The wrist body of a welding robot swings between fork faces 122 mm apart. Its origin is where bend and tool axes cross. On the right, at 57 mm, sits a reducer output 40 mm across with eight M4 on a 22 mm circle, a 14 mm centring pin and a 4 mm dowel at 16 mm radius. On the left, at 59 mm, a trunnion has a 32 mm spigot and four M4 on 42 mm. In front, a 100 mm bearing ring starts at 72 mm, with a 77.4 mm gear behind it to 62 mm and a 55 × 63 × 5 seal at 55 to 60 mm. A head takes four M5 on a 90 mm square at 74 mm. A 22.5 mm eccentric cartridge lies parallel to the tool axis, 45 mm left, from 14 to 60 mm; a 31 mm bevel wheel sits behind it. A 16.6 mm pinion on the cartridge's shaft, from 62 to 71 mm, drives the 77.4 mm gear. A 28 mm torch cable passes through the middle. A 4.763 mm notch in the top of the fork's right beam, over the bend axis, takes the mastering key, which must also drop into the body. Bend torque peaks at 34 N m. Build 400 yearly.

The cable must swing freely where the bend axis passes, so the body is a yoke: two cheeks 50 mm apart, joined by a front wall with a 52 mm bore. Over the cheeks it is 118 mm wide, which leaves 2 mm to the fork on each side.

The gap is open above and below, so A356 can be sand-cast without cores. The cheeks end in a 38 mm radius to swing clear.

The left cheek holds the bevel gears. The bevel wheel enters through a slot from the side and the cartridge from the front. Two M6 set screws from below turn the cartridge to take up the play between its shaft's pinion and the 77.4 mm gear, then lock it. Threaded ports let grease in and out of both gear rooms.

On the right, the 14 mm pin centres the yoke and the dowel's slot only clocks it. That hole and the trunnion's seat are bored in one holding. If they were out of line, the reducer and the far bearing would strain each other.

The model, in CadQuery:

```python
"""Wrist yoke."""

import math

import cadquery as cq

DRAFT = math.tan(math.radians(1.2))
SLIDE = 0.02  # a dowel's slot is so much wider than the dowel
LEAD_IN = 0.5
KEY = 4.763  # the mastering key, which drops into a pair of notches when a joint stands at its origin
COARSE = {3: 0.5, 4: 0.7, 5: 0.8, 6: 1, 8: 1.25, 10: 1.5, 12: 1.75}
TAP_DRILL = {3: 2.5, 4: 3.3, 5: 4.2, 6: 5, 8: 6.8, 10: 8.5, 12: 10.2}
CLEARANCE = {3: 3.4, 4: 4.5, 5: 5.5, 6: 6.6, 8: 9, 10: 11, 12: 13.5, 16: 18}
DOWEL_LENGTH = {4: 10, 8: 20}  # ISO 2338
DOWEL_FLOAT = 1  # a dowel's slot is so much longer than it is wide
PLUG_SIZE = 10
DRILL_POINT, JIG_POINT = 140, 118
ORIGIN = (0, 0)
WAYS = {"+x": (1, 0, 0), "-x": (-1, 0, 0), "+y": (0, 1, 0), "-y": (0, -1, 0), "+z": (0, 0, 1), "-z": (0, 0, -1)}


def spot(axis, h, u=0, v=0):
    """The point at h along an axis; (u, v) are the two other coordinates, in the order X, Y, Z."""
    return {"x": (h, u, v), "y": (u, h, v), "z": (u, v, h)}[axis]


def level(axis, h):
    """The sketch plane across an axis at h, with the coordinates (u, v)."""
    return cq.Workplane({"x": "YZ", "y": "XZ", "z": "XY"}[axis], origin=spot(axis, h))


def seat(way, h, at=ORIGIN):
    """The place of a piece whose own z points along way."""
    x_dir = (0, 1, 0) if way[1] == "x" else (1, 0, 0)
    return cq.Location(cq.Plane(spot(way[1], h, *at), x_dir, WAYS[way]))


def polar(radius, angle, at=ORIGIN):
    return at[0] + radius * math.cos(math.radians(angle)), at[1] + radius * math.sin(math.radians(angle))


def bolt_circle(diameter, count, start=0, at=ORIGIN):
    return [polar(diameter / 2, start + 360 * k / count, at) for k in range(count)]


def corners(half_u, half_v, at=ORIGIN):
    return [(at[0] + a * half_u, at[1] + b * half_v) for a, b in ((1, -1), (1, 1), (-1, 1), (-1, -1))]


def oblong(half_u, half_v, radius, at=ORIGIN):
    """The corner circles of a rounded rectangle."""
    return [(u, v, radius) for u, v in corners(half_u - radius, half_v - radius, at)]


def arcs(circles, inset=0):
    """An outline is a band laid anticlockwise round circles (u, v, r). Gives each circle's arc: centre, radius, first and last angle."""
    normals = [
        math.degrees(math.atan2(b[1] - a[1], b[0] - a[0]) - math.acos((a[2] - b[2]) / math.dist(a[:2], b[:2])))
        for a, b in zip(circles, [*circles[1:], circles[0]])
    ]
    return [
        ((u, v), r - inset, first, first + (last - first) % 360)
        for (u, v, r), first, last in zip(circles, [normals[-1], *normals], normals)
    ]


def band(axis, h, circles, inset=0):
    """The closed outline on the plane across an axis at h."""
    bows = [
        [polar(r, angle, centre) for angle in (first, (first + last) / 2, last)]
        for centre, r, first, last in arcs(circles, inset)
    ]
    start, middle, end = bows[0]
    outline = level(axis, h).moveTo(*start).threePointArc(middle, end)
    for start, middle, end in bows[1:]:
        outline = outline.lineTo(*start).threePointArc(middle, end)
    return outline.close()


def prism(axis, circles, start, end):
    return band(axis, start, circles).extrude(start - end if axis == "y" else end - start)


def turned(profile):
    """A profile of points (diameter, h), revolved about z."""
    points = [(d / 2, h) for d, h in profile]
    return cq.Workplane("XZ").polyline(points).close().revolve(360, (0, 0, 0), (0, 1, 0)).val()


class Holes:
    """Like holes whose mouths lie at h and look along way; swing turns them about their link's own axis, so that they stand square on a round wall."""

    def __init__(self, way, h, points, d, depth, tapped=False, through=False, point=DRILL_POINT, swing=0):
        self.way = way
        self.h = h
        self.points = points
        self.d = d
        self.depth = depth
        self.tapped = tapped
        self.through = through
        self.point = point
        self.swing = swing

    @property
    def drill(self):
        return TAP_DRILL[self.d] if self.tapped else self.d

    @property
    def drilled(self):
        return self.depth + (2 * COARSE[self.d] if self.tapped and not self.through else 0)

    def places(self):
        swing = cq.Location((0, 0, 0), (0, 1, 0), self.swing)
        return [swing * seat(self.way, self.h, p) for p in self.points]


def tapped(way, h, points, size, depth, through=False):
    return Holes(way, h, points, size, depth, True, through)


def clear(way, h, points, size, depth):
    return Holes(way, h, points, CLEARANCE[size], depth, through=True)


def drill(part, *patterns):
    """Takes the holes out of the part; blind ones end in the drill's point."""
    for holes in patterns:
        profile = [(0, 0), (holes.d, 0), (holes.d, -holes.depth)]
        if holes.through:
            profile += [(0, -holes.depth)]
        else:
            if holes.tapped:
                profile += [(holes.drill, -holes.depth), (holes.drill, -holes.drilled)]
            profile += [(0, -holes.drilled - holes.drill / 2 / math.tan(math.radians(holes.point / 2)))]
        tool = turned(profile)
        part = part.cut(cq.Workplane().newObject([tool.moved(place) for place in holes.places()]))
    return part


class Bore:
    """A round seat or recess from its mouth down to its floor, with a lead-in chamfer."""

    def __init__(self, axis, d, mouth, floor, at=ORIGIN, lead=LEAD_IN):
        self.axis = axis
        self.d = d
        self.mouth = mouth
        self.floor = floor
        self.at = at
        self.lead = lead


def bore(part, *bores):
    for b in bores:
        out = math.copysign(1, b.mouth - b.floor)
        mouth = [(b.d, b.mouth - out * b.lead), (b.d + 2 * b.lead, b.mouth)] if b.lead else [(b.d, b.mouth)]
        tool = turned([(0, b.floor), (b.d, b.floor), *mouth, (0, b.mouth)])
        part = part.cut(cq.Workplane(obj=tool.moved(seat("+" + b.axis, 0, b.at))))
    return part


class Notch:
    """A link's notch for the mastering key, or a slot for a dowel: from the face at h down to its floor, and from its outer end to its inner one."""

    def __init__(self, axis, h, floor, ends, width=KEY):
        self.axis = axis
        self.h = h
        self.floor = floor
        self.ends = ends
        self.width = width

    @property
    def outline(self):
        return [(*end, self.width / 2) for end in self.ends]


def radial(outer, inner, angle, at=ORIGIN):
    return [polar(outer, angle, at), polar(inner, angle, at)]


def notch(part, *notches):
    for n in notches:
        part = part.cut(prism(n.axis, n.outline, n.h, n.floor))
    return part


class Reducer:
    """A reducer with its own output bearing."""

    def __init__(self, output, output_pcd, output_screw, output_count, pin):
        self.output = output
        self.output_pcd = output_pcd
        self.output_screw = output_screw
        self.output_count = output_count
        self.pin = pin  # the dowel that clocks the link: diameter, radius, angle

    def output_points(self, at=ORIGIN):
        return bolt_circle(self.output_pcd, self.output_count, 0, at)

    def link_slot(self, way, h, at=ORIGIN):
        """The dowel's slot in the link whose seat lies at h and looks along way. It points at the axis: the 14 mm pin centres the link, and the dowel only clocks it."""
        size, radius, angle = self.pin
        floor = h - (DOWEL_LENGTH[size] / 2 + 2) * (1 if way[0] == "+" else -1)
        ends = radial(radius + DOWEL_FLOAT / 2, radius - DOWEL_FLOAT / 2, -angle if way in ("+z", "-y") else angle, at)
        return Notch(way[1], h, floor, ends, size + SLIDE)


BEND_REDUCER = Reducer(40, 22, 4, 8, (4, 16, 22.5))


class Bevel:
    """A straight bevel gear; its toe and back faces are measured from the apex of its pitch cone."""

    def __init__(self, toe, back):
        self.toe = toe
        self.back = back


YOKE_HALF = 59
YOKE_HIGH = 56
YOKE_GAP = 25
CHEEK_R = 38
YOKE_WALL_X = 48
YOKE_FRONT = 74
TWIST_MODULE = 1
TWIST_TEETH = 76
TWIST_PINION_TEETH = 14
TWIST_GEAR_X = 62
SIDE_SHAFT_AT = (TWIST_MODULE * (TWIST_TEETH + TWIST_PINION_TEETH) / 2, 0)
BEVEL_WHEEL = Bevel(6.5, 13.5)
SHIM = 0.5
TWIST_BEARING = (70, 100, 13)
TWIST_BEARING_X = 72
GEAR_SEAL = (55, 63, 5)
TOOL_BORE = 50
CARTRIDGE_D = 22.5
CARTRIDGE_THROW = 0.2
CARTRIDGE_FLAT = -8
CARTRIDGE_SCREW_X = 37
BEND_OUTPUT_SEAT = Bore("y", BEND_REDUCER.output + 1, -YOKE_HALF, 2 - YOKE_HALF)
BEND_PILOT_D = 14
BEVEL_ROOM = Bore("y", 32, YOKE_HALF, YOKE_GAP + 2.5)
BEND_SCREW_SEAT = Bore("y", 29.5, 1 - YOKE_GAP, -YOKE_GAP - 4, lead=0)
END_CAP_LIP = Bore("y", BEND_SCREW_SEAT.d, BEVEL_ROOM.floor, YOKE_GAP - 1, lead=0)  # the grease presses the end cap onto it
BEVEL_SLOT, BEVEL_SLOT_FLOOR = oblong(5.75, 17.5, 4.8, (4.75, 0)), SIDE_SHAFT_AT[0] - 11
BEND_OUTPUT_HOLES = clear("-y", BEND_OUTPUT_SEAT.floor, BEND_REDUCER.output_points(), BEND_REDUCER.output_screw, BEND_SCREW_SEAT.floor - BEND_OUTPUT_SEAT.floor)
BEND_PILOT_HOLE = Holes("+y", BEND_SCREW_SEAT.floor, [ORIGIN], BEND_PILOT_D, BEND_OUTPUT_HOLES.depth, through=True)
BEND_SLOT = BEND_REDUCER.link_slot("-y", BEND_OUTPUT_SEAT.floor)
TRUNNION_HOLES = tapped("+y", YOKE_HALF, bolt_circle(42, 4, 45), 4, 11)
TWIST_PILOT = Bore("x", TWIST_BEARING[1], YOKE_FRONT, TWIST_BEARING_X)
TWIST_GEAR_ROOM = Bore("x", 88, TWIST_BEARING_X, TWIST_GEAR_X - 2, lead=0)
GEAR_SEAL_SEAT = Bore("x", GEAR_SEAL[1], TWIST_GEAR_ROOM.floor, TWIST_GEAR_ROOM.floor - GEAR_SEAL[2])
YOKE_BORE = Bore("x", TOOL_BORE + 2, GEAR_SEAL_SEAT.floor, YOKE_WALL_X - 7, lead=0)
CARTRIDGE_BACK = BEVEL_WHEEL.back + SHIM
CARTRIDGE_SEAT = Bore("x", CARTRIDGE_D, YOKE_FRONT, CARTRIDGE_BACK, (SIDE_SHAFT_AT[0], -CARTRIDGE_THROW))
SIDE_SHAFT_ROOM = Bore("x", 18, CARTRIDGE_BACK, BEVEL_WHEEL.toe, SIDE_SHAFT_AT, 0)
CARTRIDGE_HOLES = tapped("-z", CARTRIDGE_FLAT - 16, [(CARTRIDGE_SCREW_X, SIDE_SHAFT_AT[0] + y) for y in (-4.5, 4.5)], 6, 16, True)
CARTRIDGE_SCREW_WAYS = Holes("-z", -YOKE_HIGH, CARTRIDGE_HOLES.points, CLEARANCE[6], YOKE_HIGH + CARTRIDGE_HOLES.h, point=JIG_POINT)
WRIST_PLUG_SEAT = Bore("x", 18, -CHEEK_R - 1, 1.5 - CHEEK_R, SIDE_SHAFT_AT, 0)  # for grease, and for the key of the bevel wheel's screw
WRIST_PLUG_HOLE = tapped("-x", WRIST_PLUG_SEAT.floor, [SIDE_SHAFT_AT], PLUG_SIZE, 23, True)
BEVEL_OUTLET_SEAT = Bore("z", 18, -CHEEK_R - 5, 2.5 - CHEEK_R, (-4, 42), 0)  # lets the old grease out of the bevels' room
BEVEL_OUTLET_HOLE = tapped("-z", BEVEL_OUTLET_SEAT.floor, [BEVEL_OUTLET_SEAT.at], PLUG_SIZE, 23, True)
SPUR_PLUG_SEATS = [Bore("x", 18, YOKE_WALL_X, YOKE_WALL_X + 3, (0, z), 0) for z in (-38.5, 38.5)]  # grease in and out, for the spur pair and the crossed roller bearing
SPUR_PLUG_HOLES = tapped("-x", SPUR_PLUG_SEATS[0].floor, [b.at for b in SPUR_PLUG_SEATS], PLUG_SIZE, TWIST_GEAR_ROOM.floor - SPUR_PLUG_SEATS[0].floor, True)
CHEEK_HOLE = Holes("+z", CHEEK_R, [(0, -41)], 8, 11, point=JIG_POINT, swing=-23)
YOKE_NOTCH = Notch("y", -YOKE_HALF, 6 - YOKE_HALF, radial(CHEEK_R + 6, CHEEK_R - 4, 90))
HEAD_HOLES = tapped("+x", YOKE_FRONT, corners(45, 45), 5, 10)


def yoke_casting():
    front, side, top = YOKE_FRONT + 2, YOKE_HALF + 2, YOKE_HIGH + 2
    outline = [(*ORIGIN, CHEEK_R), (YOKE_WALL_X + 10, 8 - top, 10), (front - 3, 2 - top, 3), (front - 4, 0, 6), (front - 3, top - 2, 3), (YOKE_WALL_X + 10, top - 8, 10)]
    across = [(side - 16, 16 - YOKE_HIGH, 16), (side - 18, 0, 20), (side - 16, YOKE_HIGH - 16, 16)]
    across += [(-y, z, r) for y, z, r in across[::-1]]
    gap = oblong(60, YOKE_GAP, 6, (YOKE_WALL_X - 60, 0))
    gap_wires = [band("z", z, gap, -DRAFT * abs(z)).val() for z in (-top - 5, 0, top + 5)]
    return (
        prism("y", outline, -YOKE_HALF, YOKE_HALF)
        .intersect(prism("x", across, -CHEEK_R - 1, YOKE_FRONT))
        .cut(cq.Workplane(obj=cq.Solid.makeLoft(gap_wires, True)))
    )


yoke = yoke_casting().cut(prism("y", BEVEL_SLOT, BEVEL_SLOT_FLOOR, YOKE_HALF))
yoke = bore(yoke, BEND_OUTPUT_SEAT, BEVEL_ROOM, END_CAP_LIP, BEND_SCREW_SEAT, TWIST_PILOT, TWIST_GEAR_ROOM, GEAR_SEAL_SEAT, YOKE_BORE, CARTRIDGE_SEAT, SIDE_SHAFT_ROOM, WRIST_PLUG_SEAT, BEVEL_OUTLET_SEAT, *SPUR_PLUG_SEATS)
yoke = notch(yoke, YOKE_NOTCH, BEND_SLOT)
yoke = drill(yoke, BEND_OUTPUT_HOLES, BEND_PILOT_HOLE, TRUNNION_HOLES, HEAD_HOLES, CARTRIDGE_SCREW_WAYS, CARTRIDGE_HOLES, WRIST_PLUG_HOLE, BEVEL_OUTLET_HOLE, SPUR_PLUG_HOLES, CHEEK_HOLE)

result = yoke
```
